Design the cross member from which a rail robot's two wheel drives hang. Two are used per robot, one ahead of the drive axle and one behind, and they share the load. Positions are across the robot, from its middle.

- Above: two side rails of 40 mm square steel tube, centred at ±245 mm, underside 178 mm above the floor.
- Below: the top plate of each drive, upper face at 168 mm. Each has two M10 threads in line with this member, at 96 and 156 mm.
- Both drives must also fit 25 mm further in, for a narrower rail gauge, and clamp anywhere between.
- Each floor wheel, at 340 mm, pushes up with 1 kN in the worst case, so 500 N per member.
- Damp greenhouse; 60 members a year.

A flat bar between rails and drives is enough, and the heights make it 10 mm thick. I cut it by laser from S235, 530 × 50 mm, so that it reaches the outer faces of both side rails and can be welded along them. Bare S235 rusts in a damp greenhouse, so the bar is painted with the frame after welding.

The gauge change decides the holes. Each M10 screw gets a slot 11 mm wide with 25 mm between end centres, running inward from the wide-gauge position. All four slots come out of the same cut as the outline, so adjustment costs no extra operation.

The wheels stand outside the rails and try to bow the bar: 500 × (340 − 245) = 47,500 N mm. Beside a slot (50 − 11) × 10²/6 = 650 mm³ is left, which gives 73 MPa. S235 yields at 235 MPa.

The model, in CadQuery:

```python
"""Drive bed. x runs across the robot from its middle; z = 0 is the underside, 168 mm above the floor."""

import cadquery as cq

SIDES = (-1, 1)  # left, right
CLEAR = {3: 3.4, 4: 4.5, 5: 5.5, 6: 6.6, 8: 9, 10: 11}
TUBE = 40
PLATE = 10
FRAME_X = 245
SPAN_L = 2 * FRAME_X + TUBE
BED_W, BED_Y, GAUGE_SLOT = 50, 55, 25  # the drives slide inward for the narrower gauge
CHEEK_XS = (68, 172)
CHEEK_T = 12
DRIVE_MID_X = (CHEEK_XS[0] + CHEEK_XS[1] + CHEEK_T) / 2
DRIVE_BOLTS = (60, 2 * BED_Y)

bed = (
    cq.Workplane("XY")
    .rect(SPAN_L, BED_W)
    .extrude(PLATE)
    .edges("|Z")
    .fillet(5)
    .faces(">Z")
    .workplane(origin=(0, 0, PLATE))
    .pushPoints([(s * (DRIVE_MID_X + k * DRIVE_BOLTS[0] / 2 - GAUGE_SLOT / 2), 0) for s in SIDES for k in SIDES])
    .slot2D(GAUGE_SLOT + CLEAR[10], CLEAR[10])
    .cutThruAll()
)

result = bed
```
